- Seals the gap where a floor scrubber's plastic hood closes over a cast plate, so that splashed water stays off the electronics below.
- Datum: front edge of the plate, on the centreline. The plate's flat top is 110.5 mm wide and 104.5 mm deep, with corners of about 24 mm radius.
- The hood's opening is 104 × 88 mm with 14 mm corners. Its front edge lies 7 mm behind the datum.
- The faces are parallel and 2 mm apart once the hood is screwed down.
- Two round fittings, 17 mm across, stand on the plate 43 mm to each side and 50 mm back. Keep clear of them.
- Sees water and detergent without pressure. The hood comes off for service.
- 4,000 a year.

The gap is 2 mm and both faces vary, one being moulded and the other cast. A soft closed-cell foam 3 mm thick is squeezed by a third, which takes up that variation without bowing the hood.

The ring is a flat shape with no detail in its thickness, so a steel-rule die cuts it from sheet. Its outside is 110.4 × 104.4 mm and follows the plate. The hole is 103.4 × 87.4 mm, which leaves 0.2 mm beside the fittings. That gives a band 3.5 mm wide at the sides, 7 mm at the front and 10 mm at the rear. It is narrowest at the two front corners, 2.8 mm, because the plate's corners are rounder than the hole's. The sides are narrow too, because the fittings and the plate's edge leave no more. Such a thin band needs support when handled, so it is stuck to the plate and stays there when the hood lifts off.

The model, in FreeCAD:

```python
"""Collar gasket."""

import FreeCAD as App
import Part
from FreeCAD import Vector


def oblong(x0, x1, y0, y1, radius, inset, height):
    """A rounded oblong plate, its outline moved in by inset."""
    box = Part.makeBox(x1 - x0 - 2 * inset, y1 - y0 - 2 * inset, height, Vector(x0 + inset, y0 + inset, 0))
    upright = [e for e in box.Edges if e.BoundBox.ZLength > height / 2]
    return box.makeFillet(radius - inset, upright)


COLLAR_HOLE, YOKE_PLATE = (-52, 52, -14, 74, 14), (-55.5, 55.5, -21, 84, 24)


def make_collar_gasket():
    """Stuck on the cast plate; the hood squeezes it by a third. The origin lies on the plate's top, on the centreline, 20.8 behind its front edge; the front is -y"""
    gasket = oblong(*YOKE_PLATE, 0.3, 3)
    return gasket.cut(oblong(*COLLAR_HOLE, 0.3, 3))


result = make_collar_gasket()
Part.show(result)
```
